House the zoom camera of a sewer inspection head, so that it can tilt 90° each way in a fork. Datum: tilt axis; forward is positive.

The fork's slot is 34.4 wide, and its floor lies at −37.5. The head is 63 across. Two trunnions screw in on the axis: M6 × 0.75 thread, 6.5 mm pilot with O-ring, shoulders 33.8 apart. One is hollow and brings in two 1.4 mm leads.

The zoom block is 17 wide, 36 high and 37 long, from −25 to 12, offset 1.5 to the left. Its four long edges are rounded, with a radius of 7.5 on the left and 4.8 on the right. Two M2 threads in its top, 9.4 apart at −13.6, hold it. Its lens runs on to 24.

A front plate of the same outline as the housing closes it at 25, over a gasket of 1.5 mm soft rubber, with four M1.6 screws at ±13.5, ±24.8. Behind the plate four lamps, 5.8 across at ±8.2, ±22.3, and two lasers, 4 across at 0, ±25, reach back to 16. Watertight at 5 m. 240 a year.

The swing sets the outside: a 33.8 mm slice of a 63 mm cylinder, from −34.5 to 25. Its rear corners are bevelled, so that its rear turns within 37 mm of the axis and clears the slot's floor. The front corners reach 40 mm, and those of the front plate a little more, but at the full 90° of tilt they lie only 31.5 mm behind the axis. It is milled from 6061, since it needs threads, a seal face and a deep pocket in one tight block.

The pocket is 21 mm wide. With the zoom block offset, 3.5 mm stays free on one side for the leads. The side walls are 6.4 mm thick, enough for the trunnions' pilot and thread, which end flush inside. In height the pocket has 0.8 mm of play and a chamfered mouth; two M2 screws from above then draw the block up against the pocket's roof, which puts it on the axis. Their holes open into the pocket, so they must be self-sealing screws with an O-ring in the head.

At the front a rim 0.8 wide and 1.2 high surrounds the gasket. The front plate is screwed down onto this rim, so the 1.5 mm rubber is always squeezed by 20 %, however hard the small screws are tightened.

The model, in FreeCAD:

```python
"""Camera housing. x runs to the left, y up and z forward. The tilt axis, the brief's datum, lies at z = 166."""

import math
import FreeCAD as App
import Part
from FreeCAD import Vector

HEAD_D = 63
TILT_Z = 166
TRUNNION_THREAD = (6, 0.75)
TRUNNION_PILOT = 6.5
TRUNNION_IN = 10.5
TRUNNION_GROOVE = (14.1, 15.4)
CAMERA_HALF = 16.9
CAMERA_BACK = 131.5
CAMERA_KNEE = 146.5
BEZEL_BACK = 191
BEZEL_RIM = (0.8, 1.2)
GASKET_SEAT = BEZEL_BACK - BEZEL_RIM[1]
CAMERA_GROOVE_X, CAMERA_GROOVE_Y, CAMERA_GROOVE = 4.7, 29.6, (150, 177)
ZOOM_HALF = 18
ZOOM_FRONT = 178
ZOOM_PLAY = 0.8
ZOOM_LEAD_IN = 0.6
PITCH = {1.6: 0.35, 2: 0.4, 2.5: 0.45, 3: 0.5, 4: 0.7, 5: 0.8, 6: 1}
CLEARANCE = {1.6: 1.8, 2: 2.4, 2.5: 2.9, 3: 3.4, 4: 4.5, 5: 5.5, 6: 6.6}
X, Y, Z = Vector(1, 0, 0), Vector(0, 1, 0), Vector(0, 0, 1)
SIDES = (1, -1)


def both(points):
    """The points on the left, then their mirror images on the right."""
    return [Vector(s * x, y, z) for s in SIDES for x, y, z in points]


BEZEL_SCREWS = both([(13.5, s * 24.8, GASKET_SEAT) for s in SIDES])
ZOOM_SCREWS = both([(CAMERA_GROOVE_X, CAMERA_GROOVE_Y, CAMERA_GROOVE[0] + 2.4)])


def round_edges(shape, way, radius):
    """The shape with its straight edges along way rounded."""
    edges = [e for e in shape.Edges if abs(e.tangentAt(e.FirstParameter).dot(way)) > 0.999]
    return shape.makeFillet(radius, edges)


def rounded(x0, x1, y0, y1, z0, z1, way, radius):
    """A box between these limits, its edges along way rounded."""
    return round_edges(Part.makeBox(x1 - x0, y1 - y0, z1 - z0, Vector(x0, y0, z0)), way, radius)


def camera_section(z0, z1, inset=0.0):
    """The round head between its two flat sides, from z0 to z1."""
    half, radius = CAMERA_HALF - inset, HEAD_D / 2 - inset
    slab = Part.makeBox(2 * half, 2 * HEAD_D, z1 - z0, Vector(-half, -HEAD_D, z0))
    return Part.makeCylinder(radius, z1 - z0, Vector(0, 0, z0)).common(slab)


def holes(shape, points, way, steps, lead=0.0, point=180):
    """Stepped holes into a face that looks along way: (diameter, depth) from the mouth down, a lead-in, and the drill's point angle."""
    for p in points:
        for d, depth in steps:
            shape = shape.cut(Part.makeCylinder(d / 2, depth, p, -way))
        if lead:
            r = steps[0][0] / 2
            shape = shape.cut(Part.makeCone(r + lead, r, lead, p, -way))
        if point < 180:
            r, depth = steps[-1][0] / 2, steps[-1][1]
            tip = r * math.tan(math.radians(90 - point / 2))
            shape = shape.cut(Part.makeCone(r, 0, tip, p - way * depth, -way))
    return shape


def tapped(shape, points, way, size, depth):
    return holes(shape, points, way, [(size, depth), (size - PITCH[size], depth + 2.5 * PITCH[size])], point=140)


front = BEZEL_BACK
housing = camera_section(CAMERA_BACK, front)
half = [(13, CAMERA_BACK), (HEAD_D / 2 + 0.5, CAMERA_KNEE + 0.4), (HEAD_D / 2 + 0.5, front)]
corners = half + [(-y, z) for y, z in reversed(half)]
side = Part.makePolygon([Vector(-HEAD_D, y, z) for y, z in corners + corners[:1]])
housing = housing.common(Part.Face(side).extrude(X * (2 * HEAD_D)))

# The bezel is screwed down on a rim, which sets the gasket's squeeze
seat = camera_section(GASKET_SEAT, front, BEZEL_RIM[0])
housing = housing.cut(round_edges(seat, Z, 3.2))
housing = housing.cut(rounded(-12.5, 12.5, -27.8, 27.8, ZOOM_FRONT - 2, front, Z, 8))

# The zoom block slides in with play; its screws then draw it up against the pocket's roof, onto the axis of the 63 mm cylinder
housing = housing.cut(rounded(-TRUNNION_IN, TRUNNION_IN, -ZOOM_HALF - ZOOM_PLAY, ZOOM_HALF, front - 51.4, front, Z, 7.2))
pocket_rim = [
    e for e in housing.Edges
    if abs(e.CenterOfMass.z - (ZOOM_FRONT - 2)) < 0.01
    and abs(e.CenterOfMass.x) < TRUNNION_IN + 0.1
    and abs(e.CenterOfMass.y) < ZOOM_HALF + ZOOM_PLAY + 0.1
]
housing = housing.makeChamfer(ZOOM_LEAD_IN, pocket_rim)

for s in SIDES:
    y0, y1 = sorted((s * CAMERA_GROOVE_Y, s * (CAMERA_GROOVE_Y + 3)))
    for x in (CAMERA_GROOVE_X, -CAMERA_GROOVE_X):
        housing = housing.cut(rounded(x - 2.2, x + 2.2, y0, y1, *CAMERA_GROOVE, Y, 2.1))
    housing = holes(housing, [Vector(s * CAMERA_HALF, 0, TILT_Z)], X * s, [(TRUNNION_PILOT, CAMERA_HALF - TRUNNION_GROOVE[0] + 0.1), (TRUNNION_THREAD[0], CAMERA_HALF)], lead=0.15)  # M6 x 0.75
housing = holes(housing, ZOOM_SCREWS, Y, [(CLEARANCE[2], 13)])
housing = tapped(housing, BEZEL_SCREWS, Z, 1.6, 4)

result = housing
Part.show(result)
```
